Behind a car-charging socket, one part must trap the contacts, carry the lock's drive and hang the socket in its housing. Datum in mm: socket axis, z inward, y toward the lock. 100,000 a year.
- Socket body: back face z 38, screws 2.9 at (±29, ±10.5).
- Power contacts: 9.4 mm collars ending at z 38, crimps 5.5 mm to z 48, at (0, 0), (±16, 0), (±8, −13.9). The one at (0, 0) sits 2 forward.
- Pilot contacts: 5.9 mm collars ending at z 38, tails 2.2 mm, at (±8, 11.2).
- Gear motor 12 × 10 × 24, face z 38, axis y 30.5. Microswitch 13.3 × 6.5, back face z 38, at (−8.9, 30.5), with 1.7 mm holes at (−10.4, 26.5) and (−10.4, 34.5).
- Lock slider: 10 wide, back z 30. Locked, its near end is at y 23.5; a plug tug presses it back with about 40 N.
- Temperature probes 3.3 × 10 at (±12, −7).
- Housing posts: 7.8 across at the seat, centre lines through (±40, 0, 39.5), seats tilted 45° about x and 1.5 behind that point along the post, screws 3.5. The plug pulls with 100 N.

Everything hangs on one 3 mm plate across the socket's back, moulded in flame-retardant PBT-GF30 because it touches the hot crimps.

Collars round the power crimps rise to z 48. Between each loaded pair lies a blind pocket for a probe, with 2 mm of plastic left in front. A 2 mm spigot at the centre sets the forward contact.

The feet are 12 mm squares, 3 mm thick, tilted 45° and joined by upright webs. At most 50 N bends each: 50 × 4.3 mm on a 12 × 3 mm section is 12 MPa. Their screw holes are square, so the mould can part from corner to corner and needs no slide. The webs' outer faces stand at x 35.7, 0.4 mm clear of the posts, since the 4.2 mm holes let the plate shift 0.35 mm on its screws. At x 36.2 the lever would be only 3.8 mm and the stress 11 MPa, but the webs would cut nearly 0.1 mm into the posts.

The motor sits in a sleeve open to its tags, and two pegs place the switch. A tongue reaches forward to z 30.2, 0.2 mm behind the slider. It overlaps the locked slider by 1.7 mm and backs it against a tug, so that the crank and motor don't take the thrust alone.

CAD program (CadQuery, mm):

```python
"""Contact retainer."""

from math import atan2, cos, degrees, hypot, radians, sin, sqrt, tan
import cadquery as cq

DRAFT = 0.5
CLEAR = 3.4
BIG_CLEAR = 4.2
TILT = 45
WELL_R = 26
WELL_FLAT = 19
POLES = {"PE": (0, 0), "N": (-16, 0), "L1": (16, 0), "L2": (8, -13.9), "L3": (-8, -13.9)}  # from the front, CP, L1 and L2 are on the left
PILOTS = {"CP": (8, 11.2), "PP": (-8, 11.2)}
POWER = dict(pin=6, tube=13.6, sleeve=8, bore=22, slit=17, tail=5.5, cup=3.6, spring=True)
SIGNAL = dict(pin=3, tube=9.1, sleeve=4.5, bore=20, slit=13, tail=2.2, cup=1.1, spring=False)
BACK_Z = 38
TAIL_Z = 48
EARTH_LEAD = 2
COLLAR_RISE = 0.7
WELL_WALL = 2.2
RETAINER_T = 3
RETAINER_SCREWS = [(x, y) for x in (-29, 29) for y in (-10.5, 10.5)]
PROBES = [(-12, -7), (12, -7)]
PROBE_D = 3.3
PROBE_Z = 40
FOOT_X, FOOT_W = 40, 12
FOOT_PLANE = cq.Plane(
    origin=(0, 0, BACK_Z + RETAINER_T / 2),
    xDir=(1, 0, 0),
    normal=(0, -sin(radians(TILT)), cos(radians(TILT))),
)
MOTOR_Y = 30.5
CARRIAGE_W = 10
CRANK_Z = 30.2
PLAY = 0.2
MOTOR_W = 12
MOTOR_H = 10
MOTOR_L = 24
SWITCH_X = -8.9
SWITCH_PEGS = [(-1.5, -4), (-1.5, 4)]


def level(z, x=0, y=0):
    return cq.Workplane("XY", origin=(x, y, z))


def pairs(x, ys):
    return [(s * x, y) for s in (-1, 1) for y in ys]


def cored_hole(places, z, d, depth):
    """A drafted blind hole, down from each of the places at height z."""
    return level(z).pushPoints(places).circle(d / 2 + 4 * tan(radians(DRAFT))).extrude(-depth, taper=DRAFT)


def rounded(width, height, radius):
    return cq.Sketch().rect(width, height).vertices().fillet(radius)


back = BACK_Z + RETAINER_T
web = FOOT_X - FOOT_W / 2

# the plate: the well's outline, grown all round, with ears and a pad for the motor
well_r = WELL_R + WELL_WALL
flat = WELL_FLAT + WELL_WALL
half_flat = sqrt(well_r**2 - flat**2)
retainer = (
    level(BACK_Z)
    .moveTo(-half_flat, flat)
    .threePointArc((0, -well_r), (half_flat, flat))
    .close()
    .extrude(RETAINER_T)
    .edges("|Z")
    .fillet(2 + 2 * WELL_WALL)
    .union(level(BACK_Z).placeSketch(rounded(2 * web + 2, 30, 4)).extrude(RETAINER_T))
    .union(level(BACK_Z, -2.5, MOTOR_Y - 2).placeSketch(rounded(23, 20, 2)).extrude(RETAINER_T))
)

# feet, parallel to the posts' seats, on webs that stay 0.4 clear of the posts
retainer = retainer.union(
    level(BACK_Z + RETAINER_T / 2)
    .pushPoints(pairs(web + 0.2, [0]))
    .rect(3, 15)
    .extrude(6, both=True, taper=1)
).union(
    cq.Workplane(FOOT_PLANE)
    .pushPoints(pairs(FOOT_X, [0]))
    .rect(FOOT_W, FOOT_W)
    .pushPoints(pairs(FOOT_X, [0]))
    .rect(BIG_CLEAR, BIG_CLEAR)
    .extrude(RETAINER_T / 2, both=True)
)

# collars round the crimps, bridged by blind pockets for the thermistors, and a spigot that sets the earth contact ahead
collar_d = POWER["tail"] + 4
retainer = retainer.union(level(back).circle(collar_d / 2).extrude(TAIL_Z - back, taper=DRAFT))
for a, b in (("N", "L3"), ("L1", "L2")):
    (ax, ay), (bx, by) = POLES[a], POLES[b]
    retainer = retainer.union(
        level(back, (ax + bx) / 2, (ay + by) / 2)
        .slot2D(hypot(bx - ax, by - ay) + collar_d, collar_d, degrees(atan2(by - ay, bx - ax)))
        .extrude(TAIL_Z - back, taper=DRAFT)
    )
retainer = retainer.cut(cored_hole(PROBES, TAIL_Z, PROBE_D + PLAY, TAIL_Z - PROBE_Z))
retainer = retainer.union(level(BACK_Z).circle(POWER["sleeve"] / 2 + COLLAR_RISE).extrude(-EARTH_LEAD))

# a tongue behind the slider shares the thrust of a pull on the locked plug with the crank and motor
retainer = retainer.union(
    level(BACK_Z, 0, MOTOR_Y - MOTOR_H / 2 - 0.3 - 3.4 / 2)
    .rect(CARRIAGE_W - 0.4, 3.4)
    .extrude(CRANK_Z - BACK_Z, taper=DRAFT)
)
for places, d in ((POLES.values(), POWER["tail"]), (PILOTS.values(), SIGNAL["tail"] + 1)):
    retainer = retainer.cut(
        level(BACK_Z - EARTH_LEAD)
        .pushPoints(list(places))
        .circle(d / 2 + 0.25)
        .extrude(TAIL_Z - BACK_Z + EARTH_LEAD, taper=DRAFT)
    )

# the motor's sleeve, with a window for its tags, and the switch's pegs
motor = level(BACK_Z, 0, MOTOR_Y)
retainer = (
    retainer
    .union(motor.placeSketch(rounded(MOTOR_W + 4, MOTOR_H + 4, 2)).extrude(MOTOR_L + 1.9, taper=DRAFT))
    .cut(motor.placeSketch(rounded(MOTOR_W + 0.5, MOTOR_H + 0.5, 0.3)).extrude(MOTOR_L + 0.5, taper=DRAFT))
    .cut(motor.placeSketch(rounded(10, 5, 1)).extrude(MOTOR_L + 2, taper=DRAFT))
    .union(level(BACK_Z, SWITCH_X, MOTOR_Y).pushPoints(SWITCH_PEGS).circle(0.8).extrude(-1.4))
    .cut(level(BACK_Z).pushPoints(RETAINER_SCREWS).circle(CLEAR / 2).extrude(RETAINER_T))
)

result = retainer
```
